We need the part that holds the magnet and both shaft bearings of a 6 mm motor on one axis. Measure z rearward from the can's front face.

- Can: collar with a 2.0 mm bore, straight from z = 0.4 to 1.1. This is the only support.
- Adapter: its 0.4 mm nylon floor lies on the can's front, in a 3.0 mm pocket. Its 2.0 mm hole opens to 2.4 mm at the front. Hold it to the can against a 14 N pull (estimate, to be tested).
- Magnet: brittle ring, bore 1.8 mm, z = 1.1 to 6.1, against the collar. A coil turns round it with 0.1 mm of air.
- Two bushes, 1.21 mm outside, at z = −0.7 to 0.3 and 5.1 to 6.1.
- A pinion turns ahead of z = −0.8. A washer runs on the rear bush, so nothing may stand behind z = 6.1.

The air is damp, and RoHS applies. We build 500,000 a year.

With 0.1 mm of air round the magnet, magnet and shaft must share one axis. I turn the tube from brass bar and cut its seats, shoulder and bore in one chucking. A straight 1.2 mm bore, reamed to H6, takes both bushes with a press fit.

C360 cuts cleanly at the 0.285 mm wall under the magnet. Its lead, about 3%, needs the RoHS exemption for copper alloys.

The press seat is 2.03 mm, 0.03 mm tight in the collar. It ends in a 0.1 mm ramp that stays inside the collar, so the magnet can sit against the collar's end. The magnet's seat is 1.77 mm, which leaves 0.03 mm for glue; a press fit could crack the ring.

A 2.9 mm head clamps the adapter's floor. At 14 N its 0.3 mm thickness sees 14 / (π × 2.03 × 0.3) = 7 MPa in shear. Its front face stays 0.1 mm behind the pinion.

CAD program (build123d, mm):

```python
"""Bearing tube. Carries both bushes and the magnet; pressed through adapter and can until its head clamps them together."""

from build123d import *

PRESS = 0.03
GLUE_GAP = 0.03
NECK_D, NECK_L = 2.0, 1.1  # collar drawn inward
FLOOR_T, HEAD_D, HEAD_T = 0.4, 2.9, 0.3  # the tube's head clamps the adapter's floor to the can
NOSE_L, TUBE_CHAMFER, TUBE_RAMP = FLOOR_T + HEAD_T, 0.1, 0.1
MAGNET_BORE = 1.8
MAGNET_L = 5.0
MAGNET_Z = NECK_L
BUSH_D = 1.2
TUBE_END_Z = MAGNET_Z + MAGNET_L
FROM_BASE = (Align.CENTER, Align.CENTER, Align.MIN)


def rod(d, z0, z1, mode=Mode.ADD):
    """A cylinder from z0 to z1, as a feature of the part being built."""
    with Locations((0, 0, z0)):
        Cylinder(d / 2, z1 - z0, align=FROM_BASE, mode=mode)


with BuildPart() as tube:
    rod(HEAD_D, -NOSE_L, -FLOOR_T)
    rod(NECK_D + PRESS, -FLOOR_T, NECK_L - TUBE_RAMP)
    with Locations((0, 0, NECK_L - TUBE_RAMP)):
        Cone((NECK_D + PRESS) / 2, (MAGNET_BORE - GLUE_GAP) / 2, TUBE_RAMP, align=FROM_BASE)
    rod(MAGNET_BORE - GLUE_GAP, MAGNET_Z, TUBE_END_Z)
    chamfer(tube.edges().sort_by(Axis.Z)[-1], TUBE_CHAMFER)
    rod(BUSH_D, -NOSE_L, TUBE_END_Z, Mode.SUBTRACT)

result = tube.part
```
